Close the underside of a drone's motor pod and hold its light. Datum: rotor axis and the mount's underside; outboard is positive.

- Mount: a 59 mm disc with a 55 mm pocket, and a 32 mm wide neck to -75.
- Leg plate: 2.5 mm thick, under the mount, inside your rim. It is 47 mm across the arm and 33 along it, narrowing to 27 at its ends. Four M2.5 cap screws (heads 4.5) at ±10 along, ±20 across are driven from below. Two 2.6 mm holes, 19 either side, are free for you.
- Leg: two cheeks pass down through you, from 10 to 16.5 mm either side along the arm, 16 wide. Their outer faces are round, of 16.5 mm radius about the rotor axis.
- Light board: 24 x 20 x 1.6, upright at +18, lower edge 23 down.
- Lens: back at +23, 28.5 wide there and 26 at its round face of 30.5 mm radius; it ends 25 down.

A loop of thin wire hangs 21 down between the cheeks. No landing load reaches you. Dust, grass, some damp. 240 a year.

With no load to carry, this is a thin shell full of slots, which suits PA12 printed from powder. The main wall is 1.4 mm.

A round bowl follows the mount's disc, and a keel 32 mm wide runs under the neck. The keel is 27 mm deep at the light, which leaves a 4 mm floor under the board. Its hollow also clears the wire loop.

The leg's cheeks pass through two slots with 0.3 mm of play a side, so the leg doesn't push on the cover. Board and lens drop into slots from above with about the same play. The lens's slot is a dovetail, so it can't fall out forwards.

Two 5.5 mm bosses take tapping screws through the leg plate's free holes. Four 5 mm holes let the plate's own screws and the driver through from below. Two tabs reach into the mount's pocket to locate the cover, and two 2 mm holes drain it.

The model, in CadQuery:

```python
"""Pod cover. A fairing only: the leg's yoke passes through it. z = 0 is the arm's axis, 13 above the mount's underside."""

import math
import cadquery as cq

CLOCK_SPOT = 5
POD_D = 59
MOUNT_BOTTOM = -13
NECK_W = 32
NECK_END = -75
COVER_HOLES = [(x, y) for x in (-10, 10) for y in (-20, 20)]
BOWL_D, BOWL_Z, KEEL_Z, KEEL_R, KEEL_BEVEL, TAIL_Z = 52, -34, -40, 30, 4, -23
KEEL_RAMP = (-33, -18)
KEEL_FLOOR = 4
LEG_PLATE_T = 2.5
LEG_PLATE_Z = MOUNT_BOTTOM - LEG_PLATE_T
FAIRING_HOLES, FAIRING_BOSS_D, TAPPING_HOLE = [(0, -19), (0, 19)], 5.5, 1.7
DRAIN_D, DRAINS = 2, [(0, 0), (21.3, 0)]
LENS_R = 30.5
LENS_BACK = 23
LENS_W = 26
LENS_FOOT_W = 28.5
LENS_BOTTOM = -38
LIGHT_X = 18
LIGHT_W = 24
BOARD_T = 1.6
PRINT_GAP = 0.3                 # a side, against sintered faces
YOKE_D = 33
YOKE_W = 16
YOKE_GAP = 20
WALL = 1.4


def post(d, z0, z1, places=((0, 0),)):
    """Round posts or holes along z, one at each of the places."""
    return cq.Workplane("XY", origin=(0, 0, z0)).pushPoints(places).circle(d / 2).extrude(z1 - z0)


def block(xs, ys, zs):
    return (
        cq.Workplane("XY")
        .box(xs[1] - xs[0], ys[1] - ys[0], zs[1] - zs[0])
        .translate((sum(xs) / 2, sum(ys) / 2, sum(zs) / 2))
    )


def both(size):
    return -size / 2, size / 2


def turned(profile):
    """Revolves a profile of (diameter, place along the axis) about z."""
    return (
        cq.Workplane("XZ")
        .polyline([(d / 2, at) for d, at in profile])
        .close()
        .revolve(360, (0, 0, 0), (0, 1, 0))
    )


def prism(plane, corners, width):
    """Extrudes a polygon that is drawn on the plane, half the width to each side."""
    return cq.Workplane(plane).polyline(corners).close().extrude(width / 2, both=True)


def lens(z0, z1, gap=0):
    """A dovetail with a round face."""
    flare = (LENS_FOOT_W - LENS_W) / 2 / (math.sqrt(LENS_R ** 2 - LENS_W ** 2 / 4) - LENS_BACK)
    foot, tip = LENS_FOOT_W / 2 + gap * 1.5, LENS_FOOT_W / 2 + gap * 1.5 - 10 * flare
    back = LENS_BACK - gap
    return (
        cq.Workplane("XY", origin=(0, 0, z0))
        .polyline([(back, -foot), (back + 10, -tip), (back + 10, tip), (back, foot)])
        .close()
        .extrude(z1 - z0)
        .intersect(post(2 * (LENS_R + gap), z0, z1))
    )


top, floor = MOUNT_BOTTOM, KEEL_Z + KEEL_FLOOR

# keel, round at its outer end, and the bowl under the motor
keel = turned([
    (0, KEEL_Z), (2 * (KEEL_R - KEEL_BEVEL), KEEL_Z), (2 * KEEL_R, KEEL_Z + KEEL_BEVEL),
    (2 * KEEL_R, top), (0, top),
]).intersect(block((0, KEEL_R + 1), both(NECK_W), (KEEL_Z, top)))
neck = prism("XZ", [
    (0, top), (NECK_END, top), (NECK_END, TAIL_Z + KEEL_BEVEL), (NECK_END + KEEL_BEVEL, TAIL_Z),
    (KEEL_RAMP[0], TAIL_Z), (KEEL_RAMP[1], KEEL_Z), (0, KEEL_Z),
], NECK_W)
bowl = turned([(0, BOWL_Z), (BOWL_D - 2, BOWL_Z), (BOWL_D + 0.3, BOWL_Z + 1), (POD_D, top), (0, top)])

bowl_inside = turned([
    (0, BOWL_Z + WALL), (BOWL_D - 2 * WALL, BOWL_Z + WALL), (POD_D - 2 * WALL, top), (0, top),
]).cut(block((LIGHT_X - WALL, POD_D), both(POD_D), (KEEL_Z, top)))
neck_inside = prism("XZ", [
    (LIGHT_X - WALL, top), (NECK_END + WALL, top), (NECK_END + WALL, TAIL_Z + KEEL_BEVEL + 0.6),
    (NECK_END + KEEL_BEVEL + 0.6, TAIL_Z + WALL), (KEEL_RAMP[0] + 0.7, TAIL_Z + WALL),
    (KEEL_RAMP[1] + 0.7, KEEL_Z + WALL), (LIGHT_X - WALL, KEEL_Z + WALL),
], NECK_W - 2 * WALL)

cover = keel.union(neck).union(bowl).cut(bowl_inside.union(neck_inside))

# bosses that hang it on the leg plate, holes for the plate's own screws, and two tabs that locate it in the mount
cover = (
    cover
    .union(post(FAIRING_BOSS_D, BOWL_Z + 1, LEG_PLATE_Z, FAIRING_HOLES))
    .cut(post(TAPPING_HOLE, LEG_PLATE_Z - 9, LEG_PLATE_Z, FAIRING_HOLES))
    .cut(post(CLOCK_SPOT, KEEL_Z, top, COVER_HOLES))
)
for side in (1, -1):
    cover = cover.union(prism("YZ", [
        (side * y, top + z)
        for y, z in ((25.2, 2), (26.3, 2), (27, 1), (27, -0.2), (28.6, -0.2), (27.6, -6), (25.2, -3))
    ], 6))

# dovetail of the lens, slot of the light board
cover = (
    cover
    .cut(lens(LENS_BOTTOM, top, PRINT_GAP))
    .cut(block((0, LENS_BACK), both(LIGHT_W - 3), (floor, top)))
    .cut(block((LIGHT_X, LIGHT_X + BOARD_T + 2 * PRINT_GAP), both(LIGHT_W + 2 * PRINT_GAP), (floor, top)))
)

# slots of the yoke's cheeks, and drains
cheeks = (
    post(YOKE_D + 2 * PRINT_GAP, KEEL_Z, top)
    .intersect(block(both(2 * YOKE_D), both(YOKE_W + 2 * PRINT_GAP), (KEEL_Z, top)))
    .cut(block(both(YOKE_GAP - 2 * PRINT_GAP), both(YOKE_D), (KEEL_Z, top)))
)
result = cover.cut(cheeks).cut(post(DRAIN_D, KEEL_Z, floor, DRAINS))
```
